Forms must not climb off the feeder's pins, so a hinged lid holds each edge down. This one is for the left edge. Datum: midway between the tractor's two shafts, in the pin row; x outward past the form's edge, y along the paper, z up.

The tractor's top is at z 8.7, and forms are up to 0.5 thick, with their edge at x 6.35. The pins are 3.6 mm in diameter, reach z 11.5 and travel along y. The hinge axis is x 15, z 6.2, with 2 mm pins in lugs at y ±31 to ±35. The lugs end at x 18.2, and the open lid's underside stops there.

A pull spring, 18 N when shut, runs from x 13, z -17.5 up to the lid at y 8. It must hold the lid both shut and open at 90°. A turning square shaft, its corners sweeping 4.24 mm in radius, passes at y 19.05, and a 6 mm round one at y -19.05. A lock peg stands out to x 18.5 near y -9. 3,000 a year.

Shut, the lid must press down yet leave the form free. Its underside is at z 9.4, 0.7 above the tractor, and small feet outside the form's edge carry the spring's force. The spring hooks on at x 9.6, so its line passes the hinge axis at 4.7 mm, which gives 18 x 4.7 = 85 N mm. With the lid open its line has crossed the hinge, so it holds there too.

Glass-filled PA6 keeps a 2.2 mm plate stiff over its length of 74. A slot, 4.6 wide and 51 long, gives the pins 0.5 mm on each side, and a groove underneath lets them leave at the ends. The top, at 11.6, just covers their tips.

A notch on the outer side, 31 long, leaves room for the spring and the lock peg. Near the shafts the outer edge is cut back to x 16.7. Left at its full 18.5, it would swing down into the turning square.

CAD program (CadQuery, mm):

```python
"""Left tractor lid. It is drawn with x outward, and mirrored at the end: in the result, outward is -x."""

import cadquery as cq

DRAFT = 0.6
PIN_PITCH, BELT_PINS, SPROCKET_PINS = 12.7, 10, 4  # continuous forms: holes of 4 at 1/2 inch; the belt's pins, and those that one turn of its wheels takes, set the shafts' distance
WHEELS = (BELT_PINS - SPROCKET_PINS) * PIN_PITCH / 4
TRACTOR_TOP = 8.7
OUTER_X = 9
LID_X, LID_L, LID_Z, LID_T, LID_SLOT, LID_NOTCH = (-15, 18.5), 74, 9.4, 2.2, (4.6, 51), (8, 31)
LID_AXIS, LID_PIN, LUG_Y, LUG_W = (15, 6.2), 2, 31, 4
LID_SPRING_Y = 8
LID_HOOK_X = 9.6
SPRING_EYE = 1.6


def block(x0, x1, y0, y1, z0, z1, r=0):
    """A box between the given bounds; r rounds its upright edges."""
    centre = ((x0 + x1) / 2, (y0 + y1) / 2, (z0 + z1) / 2)
    body = cq.Workplane("XY", origin=centre).box(abs(x1 - x0), abs(y1 - y0), abs(z1 - z0))
    return body.edges("|Z").fillet(r) if r else body


top, (notch_x, notch_l) = LID_Z + LID_T, LID_NOTCH

outline = cq.Sketch().rect(LID_X[1] - LID_X[0], LID_L).vertices().fillet(2)
lid = (
    cq.Workplane("XY", origin=((LID_X[0] + LID_X[1]) / 2, 0, LID_Z))
    .placeSketch(outline)
    .extrude(LID_T, taper=3)
    .faces(">Z")
    .edges()
    .fillet(0.8)
)
lid = lid.cut(cq.Workplane("XY", origin=(0, 0, LID_Z)).slot2D(LID_SLOT[1], LID_SLOT[0], 90).extrude(LID_T))
lid = lid.cut(cq.Workplane("XY", origin=(0, 0, LID_Z)).rect(LID_SLOT[0] + 0.4, LID_L + 1).extrude(0.9))  # the pins leave under the ends
lid = lid.cut(block(notch_x, LID_X[1] + 2, -notch_l / 2, notch_l / 2, LID_Z, top, 1))

for s in (-1, 1):
    lid = lid.cut(block(notch_x - 0.6, LID_X[1] + 1, s * (notch_l / 2 - 2), s * (LID_L / 2 + 1), top - 0.5, top))  # the wings lie a step lower
    lid = lid.cut(block(LID_AXIS[0] + 1.7, LID_X[1] + 1, 0, s * (WHEELS + 4.6), LID_Z, top))  # the open lid clears the shafts
    lid = lid.union(block(OUTER_X - 1.6, OUTER_X - 0.2, s * 17, s * 28, TRACTOR_TOP - 0.06, LID_Z))  # feet that leave the paper's gap
    lug = (
        cq.Workplane("YX", origin=(LID_AXIS[0], s * (LUG_Y - 0.2 - LUG_W / 2), LID_Z))
        .rect(LUG_W, 5)
        .extrude(LID_Z - LID_AXIS[1] + 2.4, taper=DRAFT)
    )
    lid = lid.union(lug)
lid = lid.faces("<Z").edges("|Y").fillet(2.2)

# the spring's eye
lid = lid.union(block(notch_x - 3, LID_HOOK_X + 0.9, LID_SPRING_Y - 2.6, LID_SPRING_Y + 2.6, LID_Z, top, 1))
lid = lid.cut(
    cq.Workplane("XY", origin=(LID_HOOK_X - 0.9 - SPRING_EYE / 2, LID_SPRING_Y, LID_Z))
    .circle(SPRING_EYE / 2)
    .extrude(LID_T)
)
lid = lid.cut(
    cq.Workplane("XZ")
    .moveTo(*LID_AXIS)
    .circle((LID_PIN + 0.2) / 2)
    .extrude(LUG_Y, both=True)
)

result = lid.mirror("YZ")
```
